- The round wall of a flywheel motor-generator. It joins two end plates, returns their magnetic flux, and holds the vacuum.
- Datum: the machine's upright axis and the lower plate's joint face. The upper joint face is at 466 mm.
- Both plates are 910 mm across, with twelve 17.5 mm holes on an 878 circle. Their spigots are 5 mm high, 815.8 across below and 823.8 above.
- Each joint has an O-ring of 5 mm cord, 840 inside.
- A laminated ring, 824.09 across and 280 long, stands with its underside at 101. It passes on up to 1,610 N m.
- Each pole face has 0.121 m² and shares its flux with this wall.
- If the 770 kg rotor breaks loose at 7,700 rpm, it must stay inside.
- Free space: 912 mm across, set by the window in the front shield, through which this wall stands. 100 a year.

Vacuum hardly loads this wall: one bar outside gives 0.1 x 455 / 43 = 1 MPa. Flux sets its thickness. From 910 outside to an 824 bore, the section is 0.117 m², close to the pole's 0.121. S355 carries flux well enough and is tough, which matters if the rotor breaks loose. That case still needs a test.

I start from a rolled ring and turn it all over, so that bore, joint faces and seal grooves run true. The laminated ring is 0.09 mm larger than the bore and shrinks into the warmed shell. Below height 101 the bore steps in to 816, and this 4 mm ledge sets the ring's height.

Each end has twelve blind M16 threads, 32 mm deep. They can't leak, because they lie outside the O-ring. The seal grooves are 4 mm deep and squeeze the cord by a fifth. Only the outside is painted, so no paint gives off gas into the vacuum.

CAD program (build123d, mm):

```python
"""Housing shell."""

import math
from build123d import *

PITCH = {4: 0.7, 5: 0.8, 6: 1, 8: 1.25, 10: 1.5, 12: 1.75, 16: 2, 24: 3}  # ISO 261 coarse threads
ROTOR_Z = 156
SHELL_R = 455
SHELL_BORE = 412
SHELL_LEDGE = 408
PLATE_T = 60
SPIGOT = 5
MACHINE_H = 576
SHELL_Z, SHELL_H = PLATE_T - SPIGOT, MACHINE_H - 2 * (PLATE_T - SPIGOT)
SHELL_BOLTS, SHELL_BOLT_R, SHELL_SEAL_R = 12, 439, 422.5
SHELL_CORD = 5
SHELL_THREAD = 32
CUT = Mode.SUBTRACT
LOW = (Align.CENTER, Align.CENTER, Align.MIN)


def polar(r, angle):
    return r * math.cos(math.radians(angle)), r * math.sin(math.radians(angle))


def circle(r, count, start=0):
    return [polar(r, start + k * 360 / count) for k in range(count)]


SHELL_HOLES = circle(SHELL_BOLT_R, SHELL_BOLTS)


def bosses(points, d, z0, z1, plane=Plane.XY, mode=Mode.ADD):
    with Locations(*[plane.location * Pos(x, y, z0) for x, y in points]):
        Cylinder(d / 2, z1 - z0, align=LOW, mode=mode)


def holes(points, d, z0, z1, plane=Plane.XY):
    bosses(points, d, z0, z1, plane, CUT)


def tapped(points, d, mouth, end):
    """Blind threads from the mouth to their end, with the core hole two pitches deeper."""
    holes(points, d, *sorted((mouth, end)))
    holes(points, round(d - PITCH[d], 1), *sorted((end, end + math.copysign(2 * PITCH[d], end - mouth))))


def turned(points, mode=Mode.ADD):
    with BuildSketch(Plane.XZ) as section:
        Polygon(*points, align=None)
    revolve(section.sketch, Axis.Z, mode=mode)


def seal_section(r, cord, face, way):
    """A face groove that squeezes its O-ring by a fifth; the ring lies against the wall on the vacuum's side."""
    inner, outer, floor = r - 0.5 * cord, r + 0.7 * cord, face + way * 0.8 * cord
    return [(inner, face), (outer, face), (outer, floor), (inner, floor)]


def seal_groove(r, cord, face, way):
    turned(seal_section(r, cord, face, way), CUT)


SHELL_INSIDE = [(SHELL_BORE + 1, SHELL_H), (SHELL_BORE, SHELL_H - 1), (SHELL_BORE, ROTOR_Z - SHELL_Z), (SHELL_LEDGE, ROTOR_Z - SHELL_Z), (SHELL_LEDGE, 1), (SHELL_LEDGE + 1, 0)]

with BuildPart() as shell:
    turned([(SHELL_R, 0), (SHELL_R, SHELL_H), *SHELL_INSIDE])
    for face, way in ((0, 1), (SHELL_H, -1)):
        seal_groove(SHELL_SEAL_R, SHELL_CORD, face, way)
        tapped(SHELL_HOLES, 16, face, face + way * SHELL_THREAD)

result = shell.part
```
